Fish in cradles pass from a hood into a glazed cell, and a short tunnel must close the gap so that no hand gets in from the side or above. Heights count from the top edges of the conveyor's side plates, lengths back from the pane's inner face. The cradles' rims pass at 51 mm, with fish up to 20 mm above them, and the cradles are 244 mm wide, or 255 mm with the chain tabs and screw heads at their ends, which pass about 13 mm up. The pane is 5 mm thick, and its opening is 273 mm wide and 82 mm high. The hood's two side sheets end 8 mm back, with inner faces 265 mm apart and feet 2 mm thick. The hood's end plate comes down at a slant and lands on the tunnel 41 mm back, 78 mm up. Water drips everywhere. Twenty a year are needed.

The gap needs a roof and two sides, open below for the cradles, so I fold a channel from 2 mm stainless 304. It has two square bends and no seam over the fish.

Outside it is 265 mm wide, which fits between the hood's side sheets and lets it be welded to them. Inside, 261 mm remain for cradles of 244, and their screw heads, 255 mm over all, pass the legs by 3 mm at each side. The top lies at 78 mm to carry the hood's end plate, and its underside at 76 mm passes the highest fish by 5 mm. The legs end 2 mm above the side plates, level with the top of the hood's feet.

It is 44 mm long. That runs from the pane's inner face to 3 mm past the line where the end plate lands. In the pane's opening it leaves 4 mm above and at each side, so the pane, which goes in after the hood, can be lowered over the tunnel without touching it, and a finger doesn't follow.

CAD program (CadQuery, mm):

```python
"""Hood tunnel. x = 0 is the pane's inner face, and the tunnel runs back from it toward -x. y runs across the conveyor from the
outside of one side plate. z points up, and the side plates' top edges lie at z = 54."""

import cadquery as cq

BED_W = 269
SIDE_Z = (-125, 54)
SHEET = 2
TUNNEL_X, TUNNEL_TOP = (-44, 0), 132  # it joins the hood to the cell's wall

near, far = SHEET, BED_W - SHEET
bottom = SIDE_Z[1] + SHEET
length = TUNNEL_X[1] - TUNNEL_X[0]

inside = (
    cq.Workplane("XY", origin=(TUNNEL_X[0], near + SHEET, bottom))
    .box(length, far - near - 2 * SHEET, TUNNEL_TOP - SHEET - bottom, centered=False)
    .edges("|X and >Z")
    .fillet(SHEET)
)
tunnel = (
    cq.Workplane("XY", origin=(TUNNEL_X[0], near, bottom))
    .box(length, far - near, TUNNEL_TOP - bottom, centered=False)
    .edges("|X and >Z")
    .fillet(2 * SHEET)
    .cut(inside)
)

result = tunnel
```
